Two steel plates ride either side of a 12 mm stainless carrier inside a vacuum valve. While the carrier moves, springs draw the plates in until each is nominally 1.1 mm from it. If a plate tilts, steel must not rub on steel, as dry stainless seizes in vacuum. We need a small bumper that prevents this on both faces.

The carrier offers a 6 mm through hole at each of four places. Round the hole, one face has a spot face 12 mm in diameter and 0.5 mm deep. In normal travel the bumper should not touch the plates. The springs pull with 92 N in total. Lubricant is not allowed, and the valve is baked at 150 °C. Quantity: 1,200 a year.

One pad can guard both faces if it passes right through the carrier. PEEK suits it: it slides dry on steel, gives off little gas and stands 150 °C.

The head is 9 mm across and 1.2 mm high. Seated in the 0.5 mm spot face, it stands 0.7 mm proud. The overall length of 13.7 mm brings the other end 1 mm proud of the far face. The pad has up to 0.3 mm of end play, so each end stands between 0.7 and 1 mm proud. Each plate normally runs 1.1 mm away, so the pad stays at least 0.1 mm clear and touches only when a plate tilts or shifts.

The shank is 5.9 mm for the 6 mm hole, and a lip at the foot snaps out behind the carrier, without glue or screw. A 0.4 mm chamfer starts it in the hole, and the head sets its depth.

A plain press fit can't be trusted after a bake. PEEK softens at about 143 °C, so at 150 °C most of the squeeze relaxes. Cooling by 130 °C then shrinks the shank about 0.02 mm more than the hole (6 mm x 130 x 0.00003), which can leave it loose. The head stops the pad one way only: a plate that presses on the foot could push it back and rub on the carrier. So the lip holds the pad without squeeze. It is 6.6 mm across, from 11.2 mm below the head to the foot, with the 0.4 mm chamfer on its end. Two crossed slots 1 mm wide and 9 mm deep in the foot let the lip through the hole; a single slot would leave it about 6.5 mm wide along the cut.

The lip needs a known thickness to snap behind, and the carrier is plate, whose thickness and bow can vary by more than the end play. Its designer is asked for a second spot face round each hole, on the far side: 12 mm across and about 0.5 mm deep, so that 11 ± 0.1 mm is left between the two. The hole's edge there may be broken by 0.1 mm at most, as the lip reaches only 0.3 mm past it. The end play is then 0.1 to 0.3 mm (11.2 - 11 ± 0.1). Without this spot face the lip can't snap out.

The pad is turned from rod and slotted with a saw; the shape is too simple for a mould to pay at this number.

The model, in OpenSCAD:

```openscad
// Plate pad.

$fn = 96;

pad_d = 5.9;        // clear in the 6 mm hole
pad_l = 13.7;
pad_head = [9, 1.2];
lip = [6.6, 11.2];  // diameter, distance below the head; snaps behind 11 mm of carrier
slot = [1, 9];      // width, depth
chamfer = 0.4;

eps = 0.01;

foot = pad_head[1] - pad_l;
lip_r = lip[0] / 2;

difference() {
    union() {
        // lip, chamfered at the foot
        translate([0, 0, foot])
            cylinder(r1 = lip_r - chamfer, r2 = lip_r, h = chamfer);
        translate([0, 0, foot + chamfer])
            cylinder(r = lip_r, h = -foot - chamfer - lip[1]);

        // shank
        translate([0, 0, -lip[1] - eps])
            cylinder(d = pad_d, h = lip[1] + 2 * eps);

        // head
        cylinder(d = pad_head[0], h = pad_head[1]);
    }

    // crossed slots, so that the lip can close up and pass the hole
    for (turn = [0, 90])
        rotate([0, 0, turn])
            translate([-lip_r - 1, -slot[0] / 2, foot - 1])
                cube([lip[0] + 2, slot[0], slot[1] + 1]);
}
```
